- Job: guide the spinning bell of a drone's outrunner motor in two bearings. The bell drives the propeller directly, so no drive torque passes through this piece.
- Datum: lower face of the lower bearing, z up along the axis.
- Bearings: bore 4, inner rings 5.6 outside, at z 0 to 4 and z 13 to 17.
- Bell: aluminium, bore 4 from z 18.9 to z 23.6, held permanently. Nothing may stand above z 23.6, because the propeller's hub sits there.
- Loads: 13 N of thrust pulling up; pushes down on landing.
- Speed: up to 6,500 rpm.
- Service: the bell, with this piece in it, must come out of the motor without pressing.
- Rain reaches it; -20 to 50 °C.
- Quantity: 12,000 a year.

Thrust pulls the bell upward, so something under the lower bearing must hold it, and that something must come off for service. A groove 3.2 mm across and 0.7 mm wide takes an E-clip just below the bearing. Even there the pull is only 13 / 8.0 = 1.6 MPa.

A 5.4 mm collar fills the space from z 17 to z 18.9. It sets the bell's height and takes landing pushes into the upper bearing. It stays inside the 5.6 mm inner ring, so it cannot rub on the shield.

At 12,000 a year I cold head the collar from 304 wire, roll the groove and grind both seats. The bearings' bores run from 3.992 to 4.000 mm, so their seat, drawn at 4.00 mm, is ground to between 3.987 and 3.992 mm, a push fit that comes apart by hand. The bell gets 4.025 mm, a press fit 4.2 mm long. Stainless steel needs no coating on the ground seats.

CAD program (OpenSCAD, mm):

```openscad
// Motor shaft. z = 0 lies 6.5 mm above the brief's datum, the lower face of the lower bearing.

$fn = 96;

BELL_Z = 15.5;
STATOR_Z = [0.5, 10.5];
SHAFT_D = 4;
BEARING_Z = [-6.5, 6.5];
CAP_WEB_Z = 12.4;

BELL_BOSS = [6.2, 1.6];
// for an E-clip, DIN 6799
CLIP_Z = BEARING_Z[0] - 0.65;
CLIP_GROOVE = 3.2;
SHAFT_END = BEARING_Z[0] - 2;
SHAFT_TOP = BELL_Z + BELL_BOSS[1] - 0.2;
SHAFT_COLLAR = 5.4;
SHAFT_PRESS = 0.025;

r = SHAFT_D / 2;
tight = (SHAFT_D + SHAFT_PRESS) / 2;
groove = CLIP_GROOVE / 2;
collar = SHAFT_COLLAR / 2;

// A solid of revolution about z, from [radius, z] points.
module turned(profile) {
    rotate_extrude() polygon(profile);
}

turned([
    [0, SHAFT_END],
    [r - 0.3, SHAFT_END],
    [r, SHAFT_END + 0.3],
    [r, CLIP_Z - 0.05],
    [groove, CLIP_Z - 0.05],
    [groove, BEARING_Z[0]],
    [r, BEARING_Z[0]],
    [r, STATOR_Z[1]],
    [collar, STATOR_Z[1]],
    [collar, CAP_WEB_Z],
    [tight, CAP_WEB_Z],
    [tight, SHAFT_TOP - 0.3],
    [tight - 0.3, SHAFT_TOP],
    [0, SHAFT_TOP]
]);
```
